- Holds a disc magnet, 20 mm across and 3 thick, in the base of a work light and directs its pull at the steel below.
- Datum: the magnet's centre, on the plane of the base's sole.
- The magnet is glued into the cup, centred on the datum.
- The plastic base has a pocket 25.4 wide with round ends, one about the datum and one centred 12 behind it. Its roof is 4.1 above the sole.
- Two 1.6 mm pilots for 2 mm screws go up from that roof, 12 behind the datum and 7 to each side. The screws' heads are 3.8 mm across and 1.65 high.
- Pull on thick steel: 30 N or more, about 80 N expected, all of it carried into the base.
- The magnet must not strike the steel. Its back is in sight from above, and hands and damp air reach it.
- 100,000 a year.

A bare magnet sends half its flux upward, away from the work. A steel cup leads part of that flux round to a rim beside the magnet, so both poles act on the steel below.

I blank it from 0.8 mm DC01 and draw it once. This sheet saturates: round the magnet's edge it has π × 20 × 0.8 = 50 mm², which carries about 0.1 mWb at 2 T, a third of the 0.31 mWb that the magnet's 314 mm² gives at 1 T. The height adds up from 0.3 mm of clearance, 3 mm of magnet and 0.8 mm of sheet: 4.1 mm, which puts the rim level with the sole. The rim then touches first and shields the brittle magnet.

A round cup of this width has no room for screws beside the magnet. I stretch it by 12 mm to an oblong of 25 × 37 mm, and the tail takes two screws through 2.2 mm holes. Their heads stay about 2 mm clear of the magnet and 1.65 mm above the sole. The magnet has 1.7 mm of air round it at the sides, so its flux does not leak straight into the wall.

Nickel plating keeps rust off and leaves the visible back bright.

The part in OpenSCAD (millimetres):

```openscad
// Magnet cup. Oblong: the magnet lies in its front, and its tail is screwed to the base.
//
// z runs up from the sole and x toward the tail; the magnet's centre is at x = CUP_X, not at the origin.

$fn = 96;

CLEAR_D = 2.2;
CUP_X = -24.7;
CUP_D = 25;
CUP_TAIL = 12;
CUP_SHEET = 0.8;
CUP_R = 1.6;
MAGNET_THICK = 3;
MAGNET_SUNK = 0.3;
CUP_HIGH = MAGNET_SUNK + MAGNET_THICK + CUP_SHEET;
CUP_SCREW_Y = 7;

eps = 0.01;

// Oblong block from z = bottom to z = top, its upper edge rounded by r.
module oblong(d, bottom, top, r) {
    hull()
        for (x = [CUP_X, CUP_X + CUP_TAIL])
            translate([x, 0, 0])
                rotate_extrude()
                    polygon([
                        [0, bottom],
                        [d / 2, bottom],
                        for (a = [0 : 3.75 : 90])
                            [d / 2 - r + r * cos(a), top - r + r * sin(a)],
                        [0, top]
                    ]);
}

module cup() {
    difference() {
        oblong(CUP_D, 0, CUP_HIGH, CUP_R + CUP_SHEET);
        oblong(CUP_D - 2 * CUP_SHEET, -eps, CUP_HIGH - CUP_SHEET, CUP_R);
    }
}

module screw_holes() {
    for (y = [-CUP_SCREW_Y, CUP_SCREW_Y])
        translate([CUP_X + CUP_TAIL, y, -eps])
            cylinder(d = CLEAR_D, h = CUP_HIGH + 2 * eps);
}

difference() {
    cup();
    screw_holes();
}
```
